High on a truck's gantry is a small steel sensor box, and a dome sensor hangs below it. Please design the floor of the box.

The box's wall is a folded steel U, 176 mm wide inside, with 7 mm inside corner radii at the front. A beam closes the back, 111 mm behind the wall's inner front face. The sensor's axis is on the centre line, 54 mm from that front face. Its mount is a 58 mm square block under the floor with 5.5 mm holes at 21 mm to each side of the axis, both ways.

The sensor's lead comes up through the middle; its plug needs a 12 mm opening with no sharp edge. Assume someone knocks the sensor with 200 N, 162 mm below the floor. Only the underside can be reached when the sensor is fitted. 300 a year.

Fixing from below only means that the floor itself must hold the threads. I make it from 5 mm S235, which gives four M5 holes a thread as long as the screw is thick.

A 200 N knock puts 32 N m on the mount. Over a 42 mm screw spacing, two screws share about 770 N, so each pulls with under 400. The plate bends to either side of the block with half the moment, 16 000 / 462 = 35 MPa.

The outline is laser cut to fill the wall, 176 x 111 mm with 7 mm front corners, and the plate is welded in. In the middle a 16 mm hole takes a rubber grommet with a 12 mm opening, so the plug passes and the lead doesn't chafe.

CAD program (CadQuery, mm):

```python
"""Box floor. y = 0 is the wall's outer front face, 3 mm in front of its inner one; z = 0 is the floor's underside."""

import cadquery as cq

SHEET = 2
BODY_REAR = 84
FRAME_REAR = BODY_REAR + SHEET
WING_T = 20
WING_FRONT = FRAME_REAR + WING_T
FOOT_T = 8
POST_REAR = WING_FRONT + FOOT_T
DOME_GROMMET = (16, 12)
BOX_X = 91
BOX_T = 3
BOX_R = 7
BOX_FLOOR = 5
LIDAR_Y = POST_REAR / 2
DOME_SCREW = 21


floor = (
    cq.Workplane("XY", origin=(0, BOX_T, 0))
    .box(2 * (BOX_X - BOX_T), POST_REAR - BOX_T, BOX_FLOOR, centered=(True, False, False))
    .edges("|Z")
    .edges("<Y")
    .fillet(BOX_R)
    .faces(">Z")
    .workplane(origin=(0, LIDAR_Y, 0))
    .hole(DOME_GROMMET[0])
    .rarray(2 * DOME_SCREW, 2 * DOME_SCREW, 2, 2)
    .hole(5)
)

result = floor
```
